An aircraft's camera comes out through the belly together with this door, which carries it. The datum is the body's axis, level with the camera's middle; depths run toward the belly.

The opening is 100.6 mm across the body and 76.6 mm along it, with corners of 8.3 mm, in a round body of 81 mm radius, which narrows to 78.7 mm at the opening's nose end. A ledge lies 1.4 mm under the surface. It leaves 93 × 69 mm open, and has 9.1 mm pockets over the door's threads. Four M3 threads for the door lie at depth 62, at ±44 across and ±9 along.

Inside, four rubber mounts with M3 studs stand on the door at depth 56, at ±40 across and ±24 along. They carry up to 0.45 kg, which a landing turns into 54 N toward the tail. The lens is 50 mm across and ends at depth 71. It looks out through a glass window, 56 mm across and 2 mm thick. Rain and grit; 60 doors a year.

Skin, camera mount and window frame have to be one piece, so that a sensor change is four screws. Sintered PA12 makes the curved skin and its posts together.

The panel is 100 × 76 mm and 1.2 mm thick, which leaves a 0.3 mm gap all round and brings it flush over the ledge. The skin lies 0.2 mm clear of the ledge, so an open gap would let rain and grit in. Waterproof tape therefore goes over the gap all round before flight, and anew after each sensor change. It is 12 mm wide at the nose and tail ends, where it stays clear of the window's wall, and 25 mm wide along the sides, where it covers the screws' wells too. The nose strip goes on last, over the ends of the side strips, because wind and rain come from the nose. Four posts, 8.5 mm across, rise to depth 56 and take inserts for the rubber mounts' studs. The 54 N is then shared by four posts.

Over the body's threads the door has pads 2 mm thick. The screw heads sit on them in 6.4 mm wells, below the surface.

The window lies at depth 73, 2 mm clear of the lens and sunk under the belly's curve. It is glued into a 56.4 mm seat with a 1.3 mm wall round it. The opening behind it is 51 mm, just wider than the lens.

CAD program (CadQuery, mm):

```python
"""Payload door. It carries the window, and the posts for the camera's rubber mounts.

z runs along the body's axis toward the nose, and y toward the belly. The brief's datum lies at z = 502.
"""

import math
import cadquery as cq

HULL = [(67, 23.5), (100, 26.5), (160, 33.5), (220, 44), (280, 57.5), (340, 70), (400, 78), (470, 81.5), (520, 80), (576, 75.5), (636, 67.5), (696, 56.5), (743, 46.5)]
TAIL_Z = HULL[0][0]
CONE_Z = HULL[-1][0]
INSERT_D, INSERT_L, BOSS_D, CLEAR_M3 = 4, 4, 8.5, 3.4  # M3 heat-set inserts
CAMERA_Z = 502
CAMERA_Y = 45
CRADLE_T = 3
CRADLE_POSTS = (80, 48)
WINDOW_D = 56
WINDOW_Y = 73
DOOR = (100, 76)
DOOR_T = 1.2
DOOR_SCREWS = (88, 18)
DOOR_Y = 62
DOOR_PAD = 2
DAMPER = 8


def curve(rows, x):
    """The value at x on a smooth curve through rows of (x, value)."""
    def slope(k):
        a, b = rows[max(k - 1, 0)], rows[min(k + 1, len(rows) - 1)]
        return (b[1] - a[1]) / (b[0] - a[0])
    k = min(max(sum(r[0] <= x for r in rows) - 1, 0), len(rows) - 2)
    h = rows[k + 1][0] - rows[k][0]
    t = (x - rows[k][0]) / h
    return (1 + 2 * t) * (1 - t) ** 2 * rows[k][1] + t * (1 - t) ** 2 * h * slope(k) + t * t * (3 - 2 * t) * rows[k + 1][1] + t * t * (t - 1) * h * slope(k + 1)


def rods(d, start, end, places=((0, 0),)):
    """Rods along y from start to end, at places (x, z) about the camera's axis."""
    return cq.Workplane("XZ", origin=(0, start, CAMERA_Z)).pushPoints(places).circle(d / 2).extrude(start - end)


def grid(size):
    return [(x * size[0] / 2, y * size[1] / 2) for x in (-1, 1) for y in (-1, 1)]


def radius(z):
    return curve(HULL, z)


def hull(inset=0.0):
    """The spindle of the fuselage, or what lies inset inside it. It runs on past both ends."""
    heights = [TAIL_Z - 4 + (CONE_Z - TAIL_Z + 8) * k / 18 for k in range(19)]
    points = [(radius(z) - inset * math.hypot(1, (radius(z + 1) - radius(z - 1)) / 2), z) for z in heights]
    return (
        cq.Workplane("XZ")
        .moveTo(0, heights[0])
        .lineTo(*points[0])
        .spline(points[1:], includeCurrent=True)
        .lineTo(0, heights[-1])
        .close()
        .revolve(360, (0, 0, 0), (0, 1, 0))
    )


def door_outline():
    return cq.Workplane("XY").box(DOOR[0], 40, DOOR[1]).edges("|Y").fillet(8).translate((0, 70, CAMERA_Z))


CRADLE_Y = CAMERA_Y + CRADLE_T + DAMPER
CRADLE_SEATS = grid(CRADLE_POSTS)
DOOR_SEATS = grid(DOOR_SCREWS)

door = (
    door_outline()
    .cut(hull(DOOR_T))  # waterproof tape closes the gap round it
    .union(rods(BOSS_D, CRADLE_Y, CRADLE_Y + 30, CRADLE_SEATS))
    .union(rods(BOSS_D, DOOR_Y, DOOR_Y + 20, DOOR_SEATS))
    .union(rods(WINDOW_D + 3, WINDOW_Y - 1.2, 85))
    .intersect(hull())
    .cut(rods(INSERT_D, CRADLE_Y - 1, CRADLE_Y + INSERT_L + 3, CRADLE_SEATS))
)
for d, y in ((CLEAR_M3, -1), (6.4, DOOR_PAD)):
    door = door.cut(rods(d, DOOR_Y + y, DOOR_Y + 20, DOOR_SEATS))
for d, y in ((WINDOW_D + 0.4, WINDOW_Y), (WINDOW_D - 5, WINDOW_Y - 3)):
    door = door.cut(rods(d, y, 90))

result = door
```
